- What it does: joins a mower's rear tyre to its driven hub
- Datum: the wheel's axis and middle plane, outward positive, mm
- Metal hub: flange 27 across flats from -13 to -10.5; hexagon 20 across flats at -10.5, narrowing 1° a side to 19.4 at 6.5, corners rounded 2; then a 17.5 nose to 10, where a 24 mm washer is clamped on the nose
- Tyre: rubber bore 174.4 as made, to be stretched about 2 %; seat from -24 to 20; ten keyways, 5 wide, in its bore
- Trim ring: lies on a face at 10, with five 4.2 x 13 thread-forming screws on a 66 radius
- Centre cap: five clips, 8 wide, at 69 radius, hook behind a wall that ends at 6.5
- Fixed housing inboard: a ring of 52 radius that ends at -26, and a neck round the axle, 35 across, that ends at -13.5
- Loads: 330 N over a kerb, 10 N m peak torque
- Outdoors, wet, with fertiliser and grit
- Needed: 40,000 a year

Torque comes in through the hexagon. At 10 N m its flats press on the plastic with about 14 MPa at their ends, which PP-GF30 takes. That material also shrugs off water and fertiliser, and moulds in two plates with all ribs on one side.

A 3.5 mm web lies between the hexagon's end and the washer. The hub's nose passes through it, so the nut clamps metal and the plastic can't creep loose.

The tyre sits on a drum of 178 mm. Ten keys stop it creeping round: 10 N m at that radius is about 110 N, or 11 N a key.

Twenty-five ribs, 2.5 mm thick, brace the drum to an inner ring of 55 mm radius, and six more join that to the hexagon's socket. Twenty-five divides by five, so every clip window and screw boss falls midway between two ribs. The ribs stop short of the fixed housing.

CAD program (CadQuery, mm):

```python
"""Rear rim."""

import math
import cadquery as cq

DRAFT, RIB_DRAFT = 1, 0.5
CASE_WALL = 3.5
TRIM_WALL = 2.5
BOSS = 8.5
PILOT = 3.3
GRIP = 11.5
REAR_Y = 191
PAD_Y = 138  # the face that a drive housing is screwed to
HUB_AT = 40
HUB_HEX = 20
HUB_NOSE_D = 17.5  # the hub's nose passes through the rim, and takes the washer
RIM_R, RIM_ENDS, WEB_AT, RIM_RIBS, RIM_DRUM_R, RIM_KEYS = 89, (-24, 20), 6.5, 25, 55, 10
RING_SCREW_R = 66
CAP_CLIPS = 5
CLIP_R = 69
CLIP_W = 8


def oblong(length, width, radius=0):
    sketch = cq.Sketch().rect(length, width)
    return sketch.vertices().fillet(radius) if radius else sketch


def polar(radius, angle):
    return radius * math.cos(math.radians(angle)), radius * math.sin(math.radians(angle))


def slope(angle):
    return math.tan(math.radians(angle))


def hexagon(flats, radius):
    corners = [polar(flats / math.sqrt(3), 60 * k) for k in range(6)]
    return cq.Sketch().polygon(corners + corners[:1]).vertices().fillet(radius)


def pad(outline, sizes, radius, z0, z1, draft=DRAFT):
    """Drafted extrusion of an outline."""
    inset = abs(z1 - z0) * slope(draft)
    start = outline(*sizes, radius)
    end = outline(*[size - 2 * inset for size in sizes], radius - inset if radius else 0)
    return (
        cq.Workplane("XY", origin=(0, 0, z0))
        .placeSketch(start, end.moved(cq.Location(cq.Vector(0, 0, z1 - z0))))
        .loft(ruled=True)
    )


def revolved(section):
    """A section (radius, z) revolved about z."""
    return cq.Workplane("XZ").polyline(section).close().revolve(360, (0, 0, 0), (0, 1, 0))


def around(part, radius, start, count):
    """Copies of a part, spaced evenly around z."""
    shape = part.val()
    return cq.Workplane("XY").polarArray(radius, start, 360, count).eachpoint(lambda loc: shape.moved(loc))


WHEEL_AT = REAR_Y - PAD_Y
WEB_TOP = WEB_AT + CASE_WALL
CLIP_START = 90
RING_SCREW_START = CLIP_START + 720 / RIM_RIBS

inboard, outboard = RIM_ENDS
socket_end = HUB_AT + TRIM_WALL - WHEEL_AT + 0.3

rim_rib = pad(oblong, (RIM_R - RIM_DRUM_R - 1, TRIM_WALL), 0, WEB_AT + 1, inboard, RIB_DRAFT)
hub_rib = pad(oblong, (RIM_DRUM_R - 13, TRIM_WALL), 0, WEB_AT + 1, socket_end, RIB_DRAFT)
ribs = (
    around(rim_rib, (RIM_R + RIM_DRUM_R) / 2 - 1.5, 90 + 180 / RIM_RIBS, RIM_RIBS)
    .add(around(hub_rib, (RIM_DRUM_R + 10) / 2, 30, 6))
    .combine()
    .cut(revolved([(0, inboard - 1), (RIM_R, inboard - 1), (RIM_R, inboard + 1), (RIM_DRUM_R - 3, -16), (0, -16)]))
)

rim = revolved([
    (0, WEB_AT), (RIM_R - 3.8, WEB_AT), (RIM_R - 3, inboard), (RIM_R, inboard),
    (RIM_R - 0.4, outboard), (RIM_R - 3.5, outboard), (RIM_R - 3.8, WEB_TOP), (0, WEB_TOP),
])
drum = revolved([(RIM_DRUM_R - 3, WEB_AT + 1), (RIM_DRUM_R - 2.6, -18), (RIM_DRUM_R - 0.4, -18), (RIM_DRUM_R, WEB_AT + 1)])
rim = rim.union(drum).union(ribs)

# hub socket
rim = (
    rim.union(pad(hexagon, (HUB_HEX + 7,), 4, WEB_AT + 1, socket_end, RIB_DRAFT))
    .cut(pad(hexagon, (HUB_HEX + 0.1,), 2, socket_end - 0.3, WEB_AT))
    .cut(cq.Workplane("XY", origin=(0, 0, WEB_AT)).circle((HUB_NOSE_D + 0.3) / 2).extrude(CASE_WALL))
)

# keys
key = pad(oblong, (4, 5), 1, inboard, outboard - 6, RIB_DRAFT)
rim = rim.union(around(key, RIM_R - 0.5, 0, RIM_KEYS))

# ring screws
boss_end = WEB_TOP - GRIP - 0.5
boss_height = WEB_AT + 1 - boss_end
boss = cq.Workplane(obj=cq.Solid.makeCone(
    BOSS / 2 - boss_height * slope(RIB_DRAFT), BOSS / 2, boss_height, cq.Vector(0, 0, boss_end), cq.Vector(0, 0, 1)
))
pilot = cq.Workplane("XY", origin=(0, 0, boss_end)).circle(PILOT / 2).extrude(WEB_TOP - boss_end)
rim = (
    rim.union(around(boss, RING_SCREW_R, RING_SCREW_START, CAP_CLIPS))
    .cut(around(pilot, RING_SCREW_R, RING_SCREW_START, CAP_CLIPS))
)

# cap clips
clip_slot = cq.Workplane("XY", origin=(0, 0, WEB_AT)).rect(4, CLIP_W + 1).extrude(CASE_WALL)
rim = rim.cut(around(clip_slot, CLIP_R + 1.9, CLIP_START, CAP_CLIPS))

result = rim
```
